A gripper's sensor unit ends in a small connector block, and this is its cover. It faces weld spatter and 45 °C air; 500 a year.

Datum: the middle of its foot, on the carrier's base; x along the gripper, y down, z outward. Room: x −9.5 to 11.5, y ±23.5. Ribs on the base stand inside it, to x ±6.65, y ±21.15, z 3.5. So does a boss 8 mm thick at y 3, round the screw, which carries the board at z 3.5.

A board, 13 x 41 mm, has its top at z 5.1 and must be held there. An M4 screw passes through everything at y 3. An M12 plug sits at y 15; its 10 mm shank has flats 9 mm apart, and the cable's nut twists it. Three light pipes, 2.5 mm thick and 11 mm long, stand at y −18, 4.2 mm apart, with LEDs under them.

Leads enter from minus x at y −2, through a window 4.7 mm wide at the foot and 13 mm high, later sealed. Resin will be poured round plug and pipes, 3 mm deep.

The resin wants a cup, and the block must insulate, so I mould one in PBT-GF30; how it stands spatter is to be tested. The mould is dear for 500 a year, but one shot gives the cup, its boss and every opening.

The outside is 18 x 46.6 mm with 2 mm walls, which leaves 14 x 42.6 mm inside for the board and the ribs. The height is 18 mm: the board's top at 5.1, the 11 mm pipes, and 1.9 mm for the LEDs. Turned upside down, with plug and pipes in their holes, the cup holds the resin, but only to the brim: the leads' notch ends 16 − 13 = 3 mm from the roof, which is the resin's depth. So the notch must be taped over until the resin has set.

A boss 8 mm thick comes down from the roof to z 5.1 and presses the board onto the carrier. The M4 screw passes through it, so tightening doesn't bend the roof. The resin grips the plug without play, so it takes the nut's twist first. The plug's hole has two flats, 0.15 mm wider apart than the shank's, which stop the plug after about 2 degrees if the resin lets go.

The walls lean 0.6 degrees to leave the mould. The leads' notch is open at the rim and leans 3 degrees, because there steel shuts against steel.

The model, in FreeCAD:

```python
"""Cartridge cover."""

import FreeCAD as App
import Part
from FreeCAD import Vector
from math import radians, tan

CLEARANCE = {3: 3.4, 4: 4.5, 5: 5.5, 6: 6.6}
BASE_THICK = 3
COVER_WIDTH, COVER_LENGTH, COVER_HEIGHT = 18, 46.6, 18
WALL, DRAFT, MOULD_PLAY, MOULD_R = 2, 0.6, 0.15, 0.5
SHUT_OFF, WIRE_OVER = 3, 1  # the lean of edges along which a mould's halves shut, and how far the leads' way passes a wall at its foot
STRIP_Z = 16
WIRE_WAY = 5
WIRE_Y = -2
WIRE_HALF = WIRE_WAY / 2 - BASE_THICK * tan(radians(SHUT_OFF))
FIX_Y = 3
FIX_M = 4
FIX_BOSS = 8
BOARD_SIZE, BOARD_Z = (13, 41, 1.6), 6.5
LED_Y = -18
LED_PITCH = 4.2
PIPE_D = 2.5
M12_Y = 15
M12_SHANK = 10
M12_FLATS = 9


def rounded(x0, x1, y0, y1, z, r=0.0):
    """A rectangular wire at z, its corners rounded if r is given."""
    if not r:
        return Part.makePolygon([Vector(x0, y0, z), Vector(x1, y0, z), Vector(x1, y1, z), Vector(x0, y1, z), Vector(x0, y0, z)])
    centres = ((x1 - r, y1 - r, 0), (x0 + r, y1 - r, 90), (x0 + r, y0 + r, 180), (x1 - r, y0 + r, 270))
    arcs = [Part.makeCircle(r, Vector(cx, cy, z), Vector(0, 0, 1), a, a + 90) for cx, cy, a in centres]
    edges = []
    for i, arc in enumerate(arcs):
        edges += [Part.makeLine(arcs[i - 1].Vertexes[-1].Point, arc.Vertexes[0].Point), arc]
    return Part.Wire(edges)


def drafted(x0, x1, y0, y1, z, height, r=0.0, draft=DRAFT):
    """A block that narrows upward from its foot at z."""
    inset = height * tan(radians(draft))
    foot = rounded(x0, x1, y0, y1, z, r)
    top = rounded(x0 + inset, x1 - inset, y0 + inset, y1 - inset, z + height, r - inset if r else 0.0)
    return Part.makeLoft([foot, top], True, True)


def boss(x, y, d, z, height):
    """A round that narrows from its foot at z, up or down."""
    return Part.makeCone(d / 2, d / 2 - abs(height) * tan(radians(DRAFT)), abs(height), Vector(x, y, z), Vector(0, 0, height))


def edges_at(shape, z):
    """The edges whose centres lie at height z."""
    return [e for e in shape.Edges if abs(e.CenterOfMass.z - z) < 0.01]


def wire_notch():
    """The leads' way through the cover's wall, open at the rim."""
    return drafted(-COVER_WIDTH / 2 - WIRE_OVER, WALL + WIRE_OVER - COVER_WIDTH / 2, WIRE_Y - WIRE_HALF, WIRE_Y + WIRE_HALF, 0, STRIP_Z - BASE_THICK, draft=SHUT_OFF)


def cover_outside():
    x, y = COVER_WIDTH / 2, COVER_LENGTH / 2
    block = drafted(-x, x, -y, y, 0, COVER_HEIGHT, r=1.5)
    return block.makeFillet(0.8, edges_at(block, COVER_HEIGHT))


def plug_shank(y, z, height, grow=0.0):
    """Two flats stop the plug from turning further if the resin lets go."""
    width = M12_FLATS + 2 * grow
    shank = Part.makeCylinder(M12_SHANK / 2 + grow, height, Vector(0, y, z))
    return shank.common(Part.makeBox(width, 2 * M12_SHANK, height, Vector(-width / 2, y - M12_SHANK, z)))


x, y, room, board_top = COVER_WIDTH / 2, COVER_LENGTH / 2, COVER_HEIGHT - WALL, BOARD_Z + BOARD_SIZE[2] - BASE_THICK
cover = cover_outside()
cover = cover.cut(drafted(WALL - x, x - WALL, WALL - y, y - WALL, 0, room, r=0.6))
cover = cover.fuse(boss(0, FIX_Y, FIX_BOSS, room, board_top - room)).removeSplitter()
cover = cover.makeFillet(MOULD_R, edges_at(cover, room))
cover = cover.cut(boss(0, FIX_Y, CLEARANCE[FIX_M] + 0.2, board_top, COVER_HEIGHT - board_top))
cover = cover.cut(wire_notch())
cover = cover.cut(plug_shank(M12_Y, room, WALL, MOULD_PLAY / 2))
for i in (-1, 0, 1):
    cover = cover.cut(Part.makeCylinder((PIPE_D + MOULD_PLAY) / 2, WALL, Vector(i * LED_PITCH, LED_Y, room)))

result = cover
Part.show(result)
```
